A toy drone's battery slides in from the rear and must click home. This part is the floor of its case and holds it in the hull. Datum in mm: x from the centre plane, y rearward, z from the case's underside.

- It slides on a hull deck at z -0.1. The deck has a window 13.6 wide whose rear edge, at y 47.8, is what can be hooked.
- A dropped parcel pulls the battery rearward with 18 N. A finger at the tail must free it with about 5 N.
- The lid above has 1 mm walls on an outline 23.4 wide, from y -14 to 33.6. It stands at z 1.25 and is joined permanently. Two windows, open below, break its edge: one 9.2 wide in the middle of the front, for the battery's connector, and one 8.2 wide in the +x side at y -7, for the USB socket. Behind y 33.6 its walls come down to z 0 round the floor, and their room narrows to 18.4 wide at its end, y 48.5. A notch in the rear wall, 13.8 wide and up to z 2.5, lets the latch out and limits its lift.
- A cell, 20 x 36.5, lies on the floor from y 0.1. Its long edges are rounded to a radius of 2.
- A charging board, 20.6 x 11.4 x 1, centred at y -7, has its underside at z 2.3. Plugging in pushes it rearward.
- Quantity: 200,000 each year.

Holding 18 N yet letting go at about 5 N calls for a hook that is loaded endwise and released by bending. The floor, 1.25 mm of ABS, runs on as a tongue 13 mm wide, cut free from y 36.5. A barb under it reaches 0.75 mm below the deck's top, with 0.3 mm of play behind it so that it always drops in. The battery's pull presses the tongue endwise between its root and the window's rear edge. With a second moment of 13 x 1.25³ / 12 = 2.12 mm⁴ it would buckle over these 11 mm only at pi² x 2,200 x 2.12 / (4 x 11²) = 95 N, so it holds the 18 N.

Lifting the barb by 0.75 mm, 11 mm from the root, bends the root to 3 x 2,200 x 0.75 x 1.25 / (2 x 11²) = 26 MPa, which ABS stands. At the tip this takes about 5 N. The tongue ends in a raised lip for the finger.

The slots beside the tongue, 1 mm wide, have round ends of radius 0.5 mm at its root. Square corners there could raise the 26 MPa by half, to 39 MPa, which is about where ABS yields, and a latch that is bent at every charge would crack from there.

The case is welded by ultrasound: a ridge 0.5 mm wide and 0.3 mm high on the rim melts into the lid's edge, and two lips inside locate the lid. Four ribs carry the charging board, and two stops behind it take the push of the connector. The part is injection moulded, with the melt running along the latch.

The model, in FreeCAD:

```python
"""Battery base. The floor of the case, with the tongue that latches it in the hull. Here the case's underside lies at z = 22.1 (PACK_Z), not at 0."""

import math
import FreeCAD as App
import Part
from FreeCAD import Vector

THIN = 1.0  # the lid's walls
RIB = 1.2  # the stops behind the charging board
DRAFT = 1.5
RIB_DRAFT = 0.5
SHELF_Z = 22
PACK_W = 23.4
PACK_Y = -14
PACK_Z = SHELF_Z + 0.1
PACK_FLOOR, PACK_CHAMFER = PACK_Z + 1.25, (1.2, 0.7)  # top of the base and its latch; lead-ins at the nose's corners and top
WELD_END, RIDGE_W, RIDGE_H = 33.6, 0.5, 0.3  # the energy director on the base's rim, which melts into the lid's edge
LATCH_W = 13
LATCH_Y = 36.5
LATCH_END = 52
SLOT_W = 1  # slots beside the latch
BARB_Y = 47.5
BARB_H = 0.85
CHARGER, CHARGER_Y, CHARGER_Z = (20.6, 11.4), -7, 24.4
USB_W = 8.2
BLADES_W = 9
BOARD_T = 1
MIRROR = (1, -1)


def tan(degrees):
    return math.tan(math.radians(degrees))


def both(half):
    """A whole outline from its half on +x."""
    return [*half, *[(-p[0], *p[1:]) for p in reversed(half) if p[0]]]


def inset(points, by):
    """The outline that runs parallel inside another, seen from above."""
    flat = [Vector(p[0], p[1], 0) for p in points]
    sense = math.copysign(1, sum(a.cross(b).z for a, b in zip(flat, flat[1:] + flat[:1])))
    inward = [Vector(0, 0, sense).cross(b - a).normalize() for a, b in zip(flat[-1:] + flat, flat)]
    moved = [p + (m + n) * (by / (1 + m.dot(n))) for p, m, n in zip(flat, inward, inward[1:] + inward[:1])]
    return [(q.x, q.y, *p[2:]) for p, q in zip(points, moved)]


def level(points, z):
    return [(p[0], p[1], z) for p in points]


def polygon(points):
    corners = [Vector(*p) for p in points]
    return Part.makePolygon(corners + corners[:1])


def faceted(*rings):
    """A solid with straight sides from each ring of corners to the next."""
    return Part.makeLoft([polygon(ring) for ring in rings], True, True)


def prism(points, z0, z1, draft=0.0, at=None):
    """An outline, true at height `at`, that narrows upward by the draft (downward, if that is negative)."""
    at = z0 if at is None else at
    return faceted(*[level(inset(points, (z - at) * tan(draft)), z) for z in (z0, z1)])


def block(x0, x1, y0, y1, z0, z1, draft=0.0, at=None):
    return prism([(x0, y0), (x1, y0), (x1, y1), (x0, y1)], z0, z1, draft, at)


def across_x(profile, x0, x1):
    return Part.Face(polygon([(x0, y, z) for y, z in profile])).extrude(Vector(x1 - x0, 0, 0))


def across_y(profile, y0, y1):
    return Part.Face(polygon([(x, y0, z) for x, z in profile])).extrude(Vector(0, y1 - y0, 0))


def paired(*solids):
    return [*solids, *[s.mirror(Vector(0, 0, 0), Vector(1, 0, 0)) for s in solids]]


def pack_outline(end):
    corner, _ = PACK_CHAMFER
    return both([(PACK_W / 2 - corner, PACK_Y), (PACK_W / 2, PACK_Y + corner), (PACK_W / 2, end)])


def weld_ridges():
    """Along the middle of the lid's wall, but for its two windows."""
    section = lambda middle: [(middle - RIDGE_W / 2, PACK_FLOOR), (middle + RIDGE_W / 2, PACK_FLOOR), (middle, PACK_FLOOR + RIDGE_H)]
    x, (corner, _) = (PACK_W - THIN) / 2, PACK_CHAMFER
    sides = [across_y(section(side * x), start, WELD_END - 0.3) for side, start in zip(MIRROR, (CHARGER_Y + USB_W / 2 + 0.4, PACK_Y + corner + 0.2))]
    return [*sides, *paired(across_x(section(PACK_Y + THIN / 2), BLADES_W / 2 + 0.5, PACK_W / 2 - corner - 0.2))]


def latch_slot(middle):
    r, z = SLOT_W / 2, PACK_Z - 1
    a, b = Vector(middle - r, LATCH_Y + r, z), Vector(middle + r, LATCH_Y + r, z)
    end = Part.Arc(a, Vector(middle, LATCH_Y, z), b).toShape()
    sides = Part.makePolygon([b, Vector(middle + r, 55, z), Vector(middle - r, 55, z), a])
    return Part.Face(Part.Wire([end] + sides.Edges)).extrude(Vector(0, 0, PACK_FLOOR - PACK_Z + 2))


top, x, floor = CHARGER_Z + BOARD_T, PACK_W / 2 - THIN - 0.03, PACK_FLOOR
base = prism(pack_outline(WELD_END - 0.1), PACK_Z, floor, 1)
tongue = prism(both([(x, WELD_END - 1), (x, 37.3), (9.15, 48.45)]), PACK_Z, floor, DRAFT)
latch = across_x([(LATCH_Y - 1, PACK_Z), (BARB_Y - 2.6, PACK_Z), (BARB_Y - 0.6, PACK_Z - BARB_H), (BARB_Y, PACK_Z - BARB_H), (BARB_Y + 0.03, PACK_Z), (LATCH_END, PACK_Z),
                  (LATCH_END, floor + 0.6), (LATCH_END - 1, floor + 0.6), (LATCH_END - 1.3, floor), (LATCH_Y - 1, floor)], -LATCH_W / 2, LATCH_W / 2)
base = base.fuse(tongue).removeSplitter().fuse(latch).removeSplitter()
for side in MIRROR:  # the slots that free the latch; their round ends keep its root from cracking
    base = base.cut(latch_slot(side * (LATCH_W + SLOT_W) / 2))

details = weld_ridges()
lip = x - 0.05  # two lips inside the lid's wall locate it
details += paired(across_y([(lip - 1.1, floor), (lip, floor), (lip - 0.01, floor + 0.45), (lip - 0.2, floor + 0.8), (lip - 0.9, floor + 0.8)], 2, WELD_END - 1))
details.append(block(-BLADES_W / 2, BLADES_W / 2, PACK_Y + 0.05, PACK_Y + THIN + 0.1, PACK_Z + 0.5, top - 0.05, RIB_DRAFT))  # sills of the two windows
details.append(block(x - 0.05, PACK_W / 2 - 0.03, CHARGER_Y - USB_W / 2 + 0.05, CHARGER_Y + USB_W / 2 - 0.05, PACK_Z + 0.5, top - 0.5, RIB_DRAFT))
for y in (CHARGER_Y - 5.2, CHARGER_Y + 4.6):
    details += paired(block(6.5, x - 0.6, y - 0.5, y + 0.7, PACK_Z + 0.5, CHARGER_Z, RIB_DRAFT))
y = CHARGER_Y + CHARGER[1] / 2 + 0.05  # stops behind the board
details += paired(block(x - 1.5, x - 0.1, y, y + RIB, PACK_Z + 0.5, top, RIB_DRAFT))

result = base.multiFuse(details).removeSplitter()
Part.show(result)
```
